One side of a robot's wrist hangs on its reducer; this piece supports the other side in the forearm's prong and lets two cables through. Measured outward from the wrist centre, the wrist has a 68 mm recess from 78 mm down to a floor at 70 mm, with a 34 mm bore in that floor and six M5 threads on a 46 mm circle. The prong begins at 81 mm and holds a 60 × 78 × 10 mm ball bearing from 83 to 93 mm. The cables are 7 and 6 mm thick and have 14 mm plugs on their ends, which go through one at a time. The joint turns at 37 rpm at most, and the bearing sees about 1 kN across the axis. Quantity: 150 a year.

The bearing's inner ring is pressed onto this piece and has to run true to the wrist, so it is turned from C45, and spigot and journal are ground in one holding.

A 34 mm spigot, 10 mm long, centres it in the wrist. The 65 mm flange fits the recess with 1.5 mm all round and ends at 83 mm, as the bearing's shoulder. The 60.02 mm journal goes on to 95 mm.

The bore is 27 mm: a 14 mm plug passes beside the 7 mm cable with 6 mm to spare. Six M5 screws on the 46 mm circle fill the wall between bore and journal. Their 10 mm counterbores leave 2 mm of steel under the journal, enough for a slow bearing and 1 kN. The heads sink below the end face.

CAD program (FreeCAD, mm):

```python
"""Trunnion."""

import math
import FreeCAD as App
import Part
from FreeCAD import Vector

FIT = 0.04
BREAK = 0.5  # chamfer on turned and dressed edges
CLEARANCE = {3: 3.4, 4: 4.5, 5: 5.5, 6: 6.6, 8: 9, 10: 11, 12: 13.5}
COUNTERBORE = {4: 8, 5: 10, 6: 11, 8: 15, 10: 22, 12: 20}  # that for M10 takes a washer


def ring(pcd, count, start=0.0):
    return [polar(pcd / 2, start + 360 * k / count) for k in range(count)]


def polar(r, angle):
    return r * math.cos(math.radians(angle)), r * math.sin(math.radians(angle))


BEARING = (60, 78, 10)  # 6812
JOURNAL = BEARING[0] + 0.02  # m5
FORK_FLOOR = {-1: 102, 1: 94}
TRUNNION_FACE, TRUNNION_SHOULDER, TRUNNION_ROOT, TRUNNION_SPIGOT = FORK_FLOOR[1] + 1, 83, 70, 34
TRUNNION_START = TRUNNION_ROOT - 10
TRUNNION_SCREW = 5
TRUNNION_SPOTS = ring(46, 6)
TRUNNION_SEAT = TRUNNION_FACE - 5.5


def turned(profile):
    """Revolves the polygon of (radius, level) about Z."""
    points = [Vector(r, 0, level) for r, level in profile]
    face = Part.Face(Part.makePolygon(points + points[:1]))
    return face.revolve(Vector(0, 0, 0), Vector(0, 0, 1), 360)


spigot = (TRUNNION_SPIGOT - FIT) / 2
flange = 65 / 2
journal = JOURNAL / 2
bore = 27 / 2

trunnion = turned([
    # outside, rising in z
    (spigot - BREAK, TRUNNION_START),
    (spigot, TRUNNION_START + BREAK),
    (spigot, TRUNNION_ROOT),
    (flange - BREAK, TRUNNION_ROOT),
    (flange, TRUNNION_ROOT + BREAK),
    (flange, TRUNNION_SHOULDER - BREAK),
    (flange - BREAK, TRUNNION_SHOULDER),
    (journal, TRUNNION_SHOULDER),
    (journal, TRUNNION_FACE - BREAK),
    (journal - BREAK, TRUNNION_FACE),
    # inside, back down
    (bore + BREAK, TRUNNION_FACE),
    (bore, TRUNNION_FACE - BREAK),
    (bore, TRUNNION_START + BREAK),
    (bore + BREAK, TRUNNION_START),
])

# clearance holes, counterbored from the face
for x, y in TRUNNION_SPOTS:
    hole = Part.makeCylinder(CLEARANCE[TRUNNION_SCREW] / 2, TRUNNION_FACE - TRUNNION_ROOT + 2, Vector(x, y, TRUNNION_ROOT - 1))
    sink = Part.makeCylinder(COUNTERBORE[TRUNNION_SCREW] / 2, 6, Vector(x, y, TRUNNION_SEAT))
    trunnion = trunnion.cut(hole).cut(sink)

result = trunnion
Part.show(result)
```
